Hand grip for the steel lever of a workshop notcher.

- Fits over the plain end of a 23.8 mm round bar with a 1 mm chamfer.
- One hand pulls with up to 500 N across the bar, then lifts; the grip must not creep off.
- Oil and metal dust are always present.
- The fitter mounts it by hand.
- It covers the bar's end.
- 1,000 a year; a small mould is affordable.

Oil rules out natural rubber, so the grip is NBR, pressed in a two-part mould with a core and then stripped off the core.

The bore is 22.8 mm, 1 mm under the bar. That stretches the rubber by about 4%, which holds it without glue. The length of 125 mm takes a gloved hand. At 29 mm outside, the wall is 3.1 mm, close to the 3 mm of the closed end, so it cures evenly.

A 2 mm vent in the end lets air out as the grip is pushed on; without it the trapped air would push the grip back. The outer end is rounded by 4 mm for the palm. The open end flares by 1 mm in radius over 6 mm, which strengthens the lip that stretches first.

CAD program (build123d, mm):

```python
"""Grip."""

from build123d import *

UP = (Align.CENTER, Align.CENTER, Align.MIN)
GRIP_D, GRIP_L, GRIP_END, GRIP_BORE, GRIP_VENT = 29, 125, 3, 22.8, 2


def hole(d, depth=None):
    Hole(d / 2, depth)


with BuildPart() as grip:
    Cylinder(GRIP_D / 2, GRIP_L, align=UP)
    fillet(grip.edges().sort_by(Axis.Z)[-1], 4)
    Cone(GRIP_D / 2 + 1, GRIP_D / 2, 6, align=UP)
    Cylinder(GRIP_BORE / 2, GRIP_L - GRIP_END, align=UP, mode=Mode.SUBTRACT)
    hole(GRIP_VENT)  # lets the air out as it is pushed on

result = grip.part
```
